- Joins a small gear motor to the long pinion that spins a surgical instrument.
- Datum: top of the bearing plate, z = 0, up along the common axis.
- Lower shaft: 2 mm, rising to z 3.2, with up to 0.2 mm of end play. It never needs to come out of the coupling.
- Upper shaft: the motor's, 1.5 mm and round, reaching down to z 3.5. The motor must come off for service.
- Chamber: 7.6 mm across, ceiling at z 7.5.
- Access: a small plugged hole, tapped M2, on one side only, at z 4.8.
- Torque: up to 9 mNm, both ways.
- Ten a year.

One shaft stays and the other must come out, so the two ends are held differently. The lower bore is 2.02 mm and about 3 mm deep, for retaining compound. At 9 mNm the bond carries 9 / (π x 2 x 2.9 x 1) = 0.5 MPa, which is little. The upper bore is 1.55 mm for the motor's shaft, held by an M1.6 set screw.

That screw sits at z 4.8, in line with the access hole. I tap its thread right through the coupling, so the screw can go in at either mouth, whichever is turned to the hole.

The outside is 5.5 mm, which leaves 1 mm all round in the chamber and 2 mm of wall for the thread. The length of 6.5 mm stands 0.3 clear of the plate and 0.7 below the ceiling, more than the end play. I turn it from 303 stainless in one clamping, so both bores share an axis.

CAD program (CadQuery, mm):

```python
"""Shaft coupling, about Z. The top of the bearing plate, the brief's z = 0, lies at z = 132 here."""

import cadquery as cq

END_PLAY = 0.2
BONDED_2 = 2.02
BONDED_MOTOR = 1.55
PLATE_TOP = 132
HOUSING_ROOM = 139.5
WIRE_TOP = 135.2
COUPLING_SCREW_Z = 136.8

bottom, top = PLATE_TOP + 0.3, HOUSING_ROOM - 0.7

body = (
    cq.Workplane("XY", origin=(0, 0, bottom))
    .circle(5.5 / 2)
    .extrude(top - bottom)
    .faces("<Z or >Z")
    .edges()
    .chamfer(0.2)
    .faces(">Z")
    .workplane()
    .hole(BONDED_MOTOR)
    .faces("<Z")
    .workplane()
    .hole(BONDED_2, WIRE_TOP + END_PLAY - bottom)
)

# Tapped hole at its major diameter
screw_hole = cq.Workplane("XZ", origin=(0, 0, COUPLING_SCREW_Z)).circle(1.6 / 2).extrude(5.5, both=True)

result = body.cut(screw_hole)
```
